Holds a thrown robot's battery down and carries a circuit board. Datum: tops of four 6 mm spacers at x ±45, y -12 and 38; z up.
- M3 x 25 screws pass through board, cover and spacers. The board's underside is at z 6.
- Pack: 79 x 68 mm, centred at y 13.6, top at z -1 under a 61 x 60 mm foam pad.
- Landing upside down, the pack pushes up with 2.0 kN.
- A plastic carrier, top at z 0, has cross bars at y -23.9 to -21.9 and 49.1 to 51.1, to be held down. Its 1.8 mm pegs stand at (42, -17.9) and (-42, 43.9).
- Boards lie at z 0 in front of y -24.5, and behind y 49 where x exceeds -12.
- Two battery leads rise at x -45, y 8 and 13.
- 300 a year.

The landing load decides this part. I carry it on two beams, each spanning one pair of screws, with a 1.2 mm plate between them to spread the foam's pressure.

Each beam takes 1.0 kN over a 90 mm span, which bends it with 14.9 N m. At 9 x 4.8 mm the beam alone would see 430 MPa. That is under 7075-T6's yield of about 500, and the plate helps. Soft aluminium would fail here. The beams end 1.2 mm below the board; whether they bow less than that on a landing has to be tested.

Bosses 6.4 mm wide rise to 6 mm and carry the board. The plate is cut back to x ±34.5 between the beams, where the leads come up. In front it laps the carrier's bar, and behind a tongue at x -30 to -14 reaches over the other bar, clear of the board there. Two 2.3 mm holes take the pegs. I mill it from plate.

The model, in FreeCAD:

```python
"""Battery cover. Presses the battery between its pads, and carries the main board."""

import math

import FreeCAD as App
import Part
from FreeCAD import Vector

PILLAR_X = 45
PILLAR_YS = (-12, 38)
CELL_R = 3.1
BATTERY = (79, 68, 38)
BATTERY_Y = 13.6
BUFFER_GAP = 1.5
WELL = (BATTERY[0] + 2 * BUFFER_GAP, BATTERY[1] + 2 * BUFFER_GAP)
CARRIER_TOP = 12
CARRIER_WALL = 2
BATTERY_COVER_T = 1.2
COVER_BEAM = (9, 4.8)
COVER_BOSS_D = 6.4
COVER_EAR = 7.5
MAIN_BOARD_Z = 18
COVER_LAP_X, COVER_TONGUE = 27, (-30, -14)  # the cover holds the carrier's front and rear bars down
PILLARS = [(x, y) for x in (-PILLAR_X, PILLAR_X) for y in PILLAR_YS]
CLEAR = {2: 2.2, 2.5: 2.9, 3: 3.4, 4: 4.3}
SIDES = (1, -1)


def hole(x, y, d, depth):
    return Part.makeCylinder(d / 2, depth, Vector(x, y, 0))


def rounded_outline(points):
    """A closed outline; the third number rounds that corner."""
    corners = []
    for i, (x, y, radius) in enumerate(points):
        corner = Vector(x, y, 0)
        back = (Vector(*points[i - 1][:2], 0) - corner).normalize()
        ahead = (Vector(*points[(i + 1) % len(points)][:2], 0) - corner).normalize()
        half_angle = back.getAngle(ahead) / 2
        setback = radius / math.tan(half_angle)
        middle = (back + ahead).normalize() * (radius / math.sin(half_angle) - radius)
        corners.append((corner + back * setback, corner + middle, corner + ahead * setback))
    edges = []
    for i, (start, middle, end) in enumerate(corners):
        edges.append(Part.Arc(start, middle, end).toShape())
        edges.append(Part.LineSegment(end, corners[(i + 1) % len(corners)][0]).toShape())
    return Part.Face(Part.Wire(edges))


def cell(x0, x1, y0, y1, radius=CELL_R):
    return rounded_outline([(x0, y0, radius), (x1, y0, radius), (x1, y1, radius), (x0, y1, radius)])


FRAME = (WELL[0] + 2 * CARRIER_WALL, WELL[1] + 2 * CARRIER_WALL)
COVER_TIP = PILLAR_X + COVER_BOSS_D / 2 + 0.8
PEG_HOLE = 2.3
PEGS = [(side * (WELL[0] + CARRIER_WALL) / 2, PILLAR_YS[side < 0] - side * 5.9) for side in SIDES]


def battery_cover_outline():
    """Four ears, between which the battery's leads rise; a lap over the carrier's front bar, and a tongue over its rear bar."""
    (front, rear), waist, lap, bar = PILLAR_YS, BATTERY[0] / 2 - 5, BATTERY_Y - FRAME[1] / 2, BATTERY_Y + FRAME[1] / 2 + 1
    half = [(COVER_LAP_X, lap, 1), (COVER_LAP_X, front - COVER_EAR, CELL_R), (COVER_TIP, front - COVER_EAR, CELL_R), (COVER_TIP, front + COVER_EAR, CELL_R), (waist, front + COVER_EAR, CELL_R),
            (waist, rear - COVER_EAR, CELL_R), (COVER_TIP, rear - COVER_EAR, CELL_R), (COVER_TIP, rear + COVER_EAR, CELL_R)]
    left, right = COVER_TONGUE
    tongue = [(right, rear + COVER_EAR, CELL_R), (right, bar, 1), (left, bar, 1), (left, rear + COVER_EAR, CELL_R)]
    return rounded_outline(half + tongue + [(-x, y, r) for x, y, r in half[::-1]])


def cover_beams():
    return [cell(-COVER_TIP, COVER_TIP, y - COVER_BEAM[0] / 2, y + COVER_BEAM[0] / 2) for y in PILLAR_YS]


cover = battery_cover_outline().extrude(Vector(0, 0, BATTERY_COVER_T))
beams = [beam.extrude(Vector(0, 0, COVER_BEAM[1])) for beam in cover_beams()]
bosses = [Part.makeCylinder(COVER_BOSS_D / 2, MAIN_BOARD_Z - CARRIER_TOP, Vector(x, y, 0)) for x, y in PILLARS]
cover = cover.multiFuse(beams + bosses).removeSplitter()

holes = [hole(x, y, CLEAR[3], MAIN_BOARD_Z - CARRIER_TOP) for x, y in PILLARS]
holes += [hole(x, y, PEG_HOLE, BATTERY_COVER_T) for x, y in PEGS]
cover = cover.cut(holes).removeSplitter()

result = cover
Part.show(result)
```
